In the hinges of a satellite's folding solar panels, a torsion spring lies round a steel pin of 3.96 mm, between two hinge lobes 21.2 mm apart. This part fills the space between pin and coil, so that the spring stays centred and can't buckle or rub on the pin as the hinge turns by up to 180°. The coil is 12.9 mm inside with the hinge open and closes to 12.4 mm when it is folded; its torque reaches 147 N mm. Nothing may be greased, since it works in vacuum. The yearly need is 96.

Without grease, the material itself has to slide, so I turn the arbor from PTFE rod. It can run dry against both the pin and the spring wire.

The folded coil sets the diameter. At 11.4 mm the arbor leaves 0.5 mm all round inside a centred coil that has closed to 12.4 mm, so the spring never grips it. The spring's legs do push each end of the coil sideways against the arbor: they bear about 9.3 mm from the axis, and 147 N mm / 9.3 mm is 16 N. With a friction coefficient of 0.1 on PTFE, that costs about 0.1 × 16 N × 5.7 mm = 9 N mm, or 6% of the torque. With the hinge open the clearance is 0.75 mm, still close enough to keep the coil straight.

The 4.2 mm bore turns freely on the pin. A length of 20.8 mm leaves 0.4 mm between the lobes and supports the coil over nearly the whole gap. Both outer ends have a 0.5 mm chamfer, which helps the coil on.

The model, in CadQuery:

```python
"""Spring arbor."""

import cadquery as cq

CAM_IN = 10.6
PIN_D = 4
WIRE_D = 1.1
COIL_R = 7


def make_spring_arbor():
    r, half = COIL_R - WIRE_D / 2 - 0.75, CAM_IN - 0.2
    return (
        cq.Workplane("XY", origin=(0, 0, -half))
        .circle(r)
        .extrude(2 * half)
        .faces("<Z or >Z")
        .edges()
        .chamfer(0.5)
        .cut(cq.Workplane("XY", origin=(0, 0, -half)).circle(PIN_D / 2 + 0.1).extrude(2 * half))
    )


result = make_spring_arbor()
```
